- Catches molten indium at the end of a hot table and holds it until it freezes and is lifted out. The metal must stay clean of copper, zinc and paint.
- Datum: the frame's end face, the top of its end rail, and the table's centreline.
- Indium drips from a band 25 out and 50 above the rail's top.
- It also keeps people at least 120 away from that band.
- The rail has M6 threads 20 below its top, at 0 and 450 each side.
- A removable cover begins 102 below the rail's top and must stay free.
- Side troughs of matching section, with backs 603 from the centreline, are welded on at both corners.
- A 4 mm rod is welded inside the outer rim.
- Needed: 40 a year.

People have to stay 120 from a band that itself stands 25 out, so the rim must be at least 145 from the frame. I set it at 175.

The drip falls 25 out, on to a flat floor 75 wide. From there the sheet slopes up 50 over the next 100, then stands upright to 100 above the floor. Splashes run back, and the indium gathers in a narrow bar. Inside bends of radius 6 leave no sharp corner for the frozen metal to key into.

It is 1.5 stainless, laser-cut and folded three times: both walls first, then the slope. The back wall is 80 high and ends 2 below the rail's top. The floor lies 82 down, which leaves 20 above the cover. The ends are mitred for welding to the side troughs, and the mitre runs on through all three bends, from 603 to 610.5 off the centreline at the back one. Bends with square ends would leave a hole 7.5 x 7.5 at floor level in each corner, at the foot of the back wall, and smaller ones at the other two bends: molten indium would run out. I ask the side troughs' designer for the same mitre, there from 0 to 7.5 beyond the frame's end face at the back bend; without it, half of each hole stays open. The laser leaves the sheet's edges square, so the weld has a notch of up to 1.5 to fill, and the corners must be welded tight. Slots of 16 x 8 on the M6 screws let the trough grow along the rail and forgive welding error.

CAD program (CadQuery, mm):

```python
"""Trough end.

x runs along the rail from the table's centreline, y outward from the frame's end face,
and z up from the trough's underside, which lies 82 below the rail's top.
"""

import cadquery as cq
import math

WIDTH = 1200
SHEET = 1.5
TROUGH_SLOT = (16, 8)
PACKER_T = 3
TROUGH_FLOOR = 75
TROUGH_OUT = 175
TROUGH_RISE = 50
TROUGH_H = 100
TROUGH_WALL, TROUGH_R = 80, 6  # round corners let the frozen indium lift out
TROUGH = [(0, TROUGH_WALL), (0, 0), (TROUGH_FLOOR, 0), (TROUGH_OUT, TROUGH_RISE), (TROUGH_OUT, TROUGH_H)]
TROUGH_SCREW_Y = (-450, 0, 450)
TROUGH_SCREW_H = 62


def legs_of(path, t, r):
    """The flat legs of a folded section as (start, end, normal, degrees of the bend that follows).
    path is the outer face of the sheet in (y, z); the metal lies to its left and every bend turns left;
    r is the inside radius."""
    points = [cq.Vector(0, *p) for p in path]
    ways = [(b - a).normalized() for a, b in zip(points, points[1:])]
    turns = [0, *(u.getAngle(v) for u, v in zip(ways, ways[1:])), 0]
    setback = [(r + t) * math.tan(a / 2) for a in turns]
    return [(points[i] + way * setback[i], points[i + 1] - way * setback[i + 1], cq.Vector(0, -way.z, way.y), math.degrees(turns[i + 1]))
            for i, way in enumerate(ways)]


def half_length(point, normal, t):
    """How far a leg reaches along X at a point of its section; the ends run out at 45 degrees with y."""
    return WIDTH / 2 + PACKER_T + min(point.y, point.y + normal.y * t)


def folded(path, t, r):
    """Sheet folded about lines along X; the mitred ends run on through the bends."""
    legs = legs_of(path, t, r)
    # the room between the two mitres, a little wider than the trough
    corners = [(s * (WIDTH / 2 + PACKER_T + y), y) for s, y in ((-1, -t), (1, -t), (1, TROUGH_OUT + t), (-1, TROUGH_OUT + t))]
    mitred = cq.Workplane("XY").polyline(corners).close().extrude(TROUGH_H, both=True)
    sheet = cq.Workplane()
    for i, (a, b, normal, turn) in enumerate(legs):
        xa, xb = half_length(a, normal, t), half_length(b, normal, t)
        length = (b - a).Length
        leg = (
            cq.Workplane(cq.Plane(origin=a, xDir=(1, 0, 0), normal=normal))
            .polyline([(-xa, 0), (xa, 0), (xb, length), (-xb, length)])
            .close()
            .extrude(t)
        )
        sheet = sheet.union(leg)
        if turn:
            # the bend is drawn too long, then cut off at the mitres
            x = xb + 2 * (r + t)
            bend = (
                cq.Workplane(cq.Plane(origin=b, xDir=(1, 0, 0), normal=b - a))
                .moveTo(0, -t / 2)
                .rect(2 * x, t)
                .revolve(turn, (0, -(r + t), 0), (1, -(r + t), 0))
                .intersect(mitred)
            )
            sheet = sheet.union(bend)
    return sheet


slots = (
    cq.Workplane("XZ", origin=(0, SHEET, 0))
    .pushPoints([(y, TROUGH_SCREW_H) for y in TROUGH_SCREW_Y])
    .slot2D(*TROUGH_SLOT)
    .extrude(SHEET)
)

result = folded(TROUGH, SHEET, TROUGH_R).cut(slots)
```
